In the turning joint of a robot, a motor pinion of module 3 with 22 teeth, 34 mm wide, drives this gear at a centre distance of 156 mm. The gear sits on the hollow input shaft of a reducer, on a seat 110.09 mm in diameter and 30 mm long that starts 13 mm above the reducer's back and has a key 14 mm wide standing 58.5 mm from the axis; the floor above is 55 mm from that back, and the walls leave 400 mm across. It runs in oil at up to 1100 rpm, carries peaks of 190 Nm in both directions, and is wanted 120 times a year with little backlash.

Centre distance and pinion leave 2 × 156/3 − 22 = 82 teeth, 252 mm over the tips. The face is 30 mm, as long as the seat, so the wider pinion covers it by 2 mm at each side.

At 190 Nm the teeth carry 190/0.123 = 1.5 kN. That bends them with about 40 N/mm², so flank wear decides, not strength. Hence 16MnCr5, case-hardened.

The blank is turned from a ring, broached, hobbed and hardened. The bore is then ground to 110, because hardening moves it and the press fit of 0.09 mm needs a true seat.

The flanks are not ground. Each tooth is cut 0.15 mm thin to leave room for growth in the quench. The keyway has 0.2 mm over the key's back, so the bore alone centres the gear.

The part in build123d (millimetres):

```python
"""Centre gear of A1, the robot's turning joint. z counts upward from the robot's foot; the reducer's back lies at z = 267."""

import math
from build123d import *

LEAD = 1                              # lead-in chamfer of seats and spigots
KEY_PLAY = 0.2                        # over a key's back
BACKLASH = {2: 0.07, 2.5: 0.09, 3: 0.15}


def polar(r, angle):
    return (r * math.cos(math.radians(angle)), r * math.sin(math.radians(angle)))


def stepped(start, outside, inside=(), edge=0.5):
    """The outline of a turned piece. outside and inside: (diameter, up to height) from start on; every corner that stands out is chamfered."""
    def side(steps):
        heights = [start, *(z for _, z in steps)]
        return [p for (d, z), before in zip(steps, heights) for p in ((d / 2, before), (d / 2, z))]
    points, out = side(outside) + side(inside or [(0, outside[-1][1])])[::-1], []
    for before, p, after in zip(points[-1:] + points, points, points[1:] + points[:1]):
        a, b = Vector(before) - p, Vector(after) - p
        size = min(edge, 0.3 * a.length, 0.3 * b.length)
        convex = a.cross(b).Z < 0 and p[0] > 0
        out += [(round(q.X, 3), round(q.Y, 3)) for q in (a.normalized() * size + p, b.normalized() * size + p)] if convex else [p]
    return out


def spun(profile, plane=Plane.XY):
    """The solid that a closed (radius, height) outline sweeps about the plane's z."""
    points = [p for k, p in enumerate(profile) if p != profile[k - 1]]
    return Solid.revolve(Face(Wire.make_polygon([(r, 0, z) for r, z in points])), 360, Axis.Z).moved(plane.location)


def turn(profile, plane=Plane.XY, mode=Mode.ADD):
    """Feature: a revolved outline."""
    add(spun(profile, plane), mode=mode)


def block(x0, x1, y0, y1, z0, z1, mode=Mode.ADD):
    """Feature: a box between limits."""
    add(Solid.make_box(x1 - x0, y1 - y0, z1 - z0, Plane((x0, y0, z0))), mode=mode)


def keyway(width, reach, z0, z1):
    """Feature: a broached keyway on the bore's +x side."""
    block(0, reach + KEY_PLAY, -width / 2, width / 2, z0, z1, Mode.SUBTRACT)


def flank(module, teeth, r, backlash):
    """Half the angle of an involute tooth, 20 degrees, at a radius."""
    involute = lambda a: math.tan(a) - a
    pitch, pressure = module * teeth / 2, math.radians(20)
    return math.degrees((math.pi * module / 2 - backlash) / (2 * pitch) + involute(pressure) - involute(math.acos(min(pitch * math.cos(pressure) / r, 1))))


def toothed(module, teeth, z):
    """The face of a spur gear, with a tooth on +x."""
    pitch = module * teeth / 2
    root, tip = pitch - 1.25 * module, pitch + module
    foot, edges = max(root, pitch * math.cos(math.radians(20))), []
    for k in range(teeth):
        at = lambda r, side, k=k: (*polar(r, k * 360 / teeth + side * flank(module, teeth, r, BACKLASH[module])), z)
        middle = (foot + tip) / 2
        edges += [Edge.make_three_point_arc(at(foot, s), at(middle, s), at(tip, s)) for s in (-1, 1)]
        edges += [Edge.make_line(at(tip, -1), at(tip, 1)), Edge.make_line(at(root, 1), at(root, -1, k + 1))]
        edges += [Edge.make_line(at(root, s), at(foot, s)) for s in (-1, 1) if foot > root]
    return Face(Wire(edges))


def cut_teeth(module, teeth, z0, z1):
    """Feature: hobbed teeth, on a blank turned to their tips."""
    rim = Face(Wire.make_circle(module * (teeth / 2 + 2), Plane.XY.offset(z0)), [toothed(module, teeth, z0).outer_wire()])
    add(Solid.extrude(rim, (0, 0, z1 - z0)), mode=Mode.SUBTRACT)


A1_MODULE, A1_TEETH = 3, (22, 82)
GEAR_Z = (280, 310)                   # A1 centre gear
CENTRE_BORE, CENTRE_KEY = 110, (14, 58.5)
CENTRE_GEAR = stepped(GEAR_Z[0], [(A1_MODULE * (A1_TEETH[1] + 2), GEAR_Z[1])], [(CENTRE_BORE, GEAR_Z[1])], LEAD)

with BuildPart() as gear:
    turn(CENTRE_GEAR)
    cut_teeth(A1_MODULE, A1_TEETH[1], *GEAR_Z)
    keyway(*CENTRE_KEY, *GEAR_Z)

result = gear.part
```
